- Holds 96 disposable pipette tips upright in a rack, while a robot presses its cones into them.
- Rack: a recess of 114 x 78 mm, corner radius 4.5, 3 mm deep. Its floor is a ledge 2.5 mm wide round an opening of 109 x 73 mm. Tips hang through the opening.
- Tips: 12 x 8 at 9 mm pitch, centred in the recess. Each has a 7 mm collar over a 5.6 mm shank, and hangs by the collar.
- The cones find a tip that is up to 0.9 mm off. Other parts use most of that, so allow about 0.1 mm here for each fit.
- Load: four neighbouring tips in a line along the short side, 30 N each.
- Lifted out by hand, wiped with 70% ethanol, exposed to UV.
- 1,200 a year, four in each robot.

Ninety-six holes leave little metal, so strength decides the thickness. Between holes of 5.8 mm only 3.2 mm remain in every 9. Four tips at 30 N in the middle of the 73 mm span bend the plate with 1,650 N mm. Even if only three lines of holes share that, 3 mm sheet sees 1,650 / 14.4 = 115 MPa, against about 190 MPa where this aluminium yields. On the same reckoning 2 mm would reach 258 MPa. At 3 mm the tray also lies flush with the rack.

The 5.8 mm holes leave 0.1 mm round the shank, and the collar still bears on 0.6 mm all round. The outline, 113.8 x 77.8 mm, leaves 0.1 mm at each side of the recess, so the tray lifts out but hardly shifts.

It is flat, so a laser cuts outline and holes from sheet in one setting, which keeps the pitch true. Tumbling takes off the burrs, and anodising protects it from wear and wiping.

The part in build123d (millimetres):

```python
"""Tip tray."""

from build123d import *

PITCH = 9
UP = (0, 0, 1)
RIGHT = (1, 0, 0)
BACK = (0, 1, 0)
CUT, ORIGIN = Mode.SUBTRACT, [(0, 0)]


def row(pitch, count, at=0):
    return [at + pitch * (k - (count - 1) / 2) for k in range(count)]


def on_z(z, points, at=(0, 0)):
    return [(a + at[0], b + at[1], z) for a, b in points]


def facing(point, way, x_dir=None):
    return Plane(origin=point, x_dir=x_dir, z_dir=way).location


def drill(points, out, d, depth, mode=CUT):
    with Locations(*[facing(p, out) for p in points]):
        Cylinder(d / 2, depth, align=(Align.CENTER, Align.CENTER, Align.MAX), mode=mode)


def boss(d, z0, z1, points=ORIGIN, mode=Mode.ADD):
    drill(on_z(z1, points), UP, d, z1 - z0, mode)


def bore(d, z0, z1, points=ORIGIN):
    boss(d, z0, z1, points, CUT)


def pads(w, h, r, points=ORIGIN):
    with BuildSketch() as sketch, Locations(*points):
        RectangleRounded(w, h, r)
    return sketch.sketch


def layer(sketch, axis, a, b, mode=Mode.ADD):
    """Extrudes a sketch from a to b along x (drawn in y, z), y (drawn in x, z) or z."""
    plane, way = {"x": (Plane.YZ.offset(a), RIGHT), "y": (Plane.XZ.offset(-a), BACK), "z": (Plane.XY.offset(a), UP)}[axis]
    extrude(plane * sketch, b - a, dir=way, mode=mode)


WELLS = [(x, y) for x in row(PITCH, 12) for y in row(PITCH, 8)]

with BuildPart() as p:
    layer(pads(113.8, 77.8, 4.5), "z", 0, 3)
    bore(5.8, 0, 3, WELLS)

result = p.part
```
